- One technician lifts a bioreactor's lid, with everything on it, by two handles on opposite sides. Design the handle.
- Datum: the lid's top face, midway between the handle's two feet.
- Lid: 4.5 mm holes at ±38 mm. M4 countersunk screws come up through them and stand 6 mm above the face.
- Grip: a silicone sleeve, 10 mm outside, 5.8 mm bore and 58 mm long, pushed on from one end. Fingers must pass beneath it.
- Load: at most 12 kg, so 118 N, or 59 N a handle.
- Sterilised with the lid in steam at 121 °C, and washed often; it does not touch the culture.
- 300 are needed a year.

A plain bow of 6 mm rod does the job: bent twice, then tapped at both ends. It is 304, which stands steam and washing and need not resist the culture.

- **Rod, 6 mm:** the 5.8 mm sleeve is stretched on it and stays put. Taken as a beam with free ends, it sees 59 × 76 / 4 = 1,120 N mm, or 53 MPa.
- **Bends:** a 9 mm centreline radius leaves 76 − 18 = 58 mm straight, just the length of the sleeve.
- **Height, 23 mm to the rod's centre:** below the 10 mm grip this leaves 18 mm for the fingers.
- **Feet:** M4 threads 7.5 mm deep take the 6 mm of screw without bottoming, so the feet are pulled tight on the lid. The thread leaves a 1 mm wall. Each foot carries about 30 N on 15.7 mm², which is 2 MPa.

CAD program (CadQuery, mm):

```python
"""Handle."""

import cadquery as cq

PITCH = {3: 0.5, 4: 0.7, 5: 0.8, 6: 1, 8: 1.25}  # ISO metric coarse
M4_DEEP = 7.5
HANDLE_D = 6
HANDLE_SPAN = 76
HANDLE_H = 23
HANDLE_BEND = 9


def drilled(places, d, depth):
    """Holes that run up from each place on the XY plane."""
    return cq.Workplane("XY").pushPoints(places).circle(d / 2).extrude(depth)


def tapped(places, d, depth):
    """Blind threads, drilled two pitches deeper."""
    return drilled(places, d, depth).union(
        drilled(places, d - PITCH[d], depth + 2 * PITCH[d])
    )


half = HANDLE_SPAN / 2
path = (
    cq.Workplane("YZ")
    .moveTo(-half, 0)
    .lineTo(-half, HANDLE_H - HANDLE_BEND)
    .tangentArcPoint((HANDLE_BEND, HANDLE_BEND))
    .lineTo(half - HANDLE_BEND, HANDLE_H)
    .tangentArcPoint((HANDLE_BEND, -HANDLE_BEND))
    .lineTo(half, 0)
)
handle = (
    cq.Workplane("XY", origin=(0, -half, 0))
    .circle(HANDLE_D / 2)
    .sweep(path)
    .cut(tapped([(0, y) for y in (-half, half)], 4, M4_DEEP))
)

result = handle
```
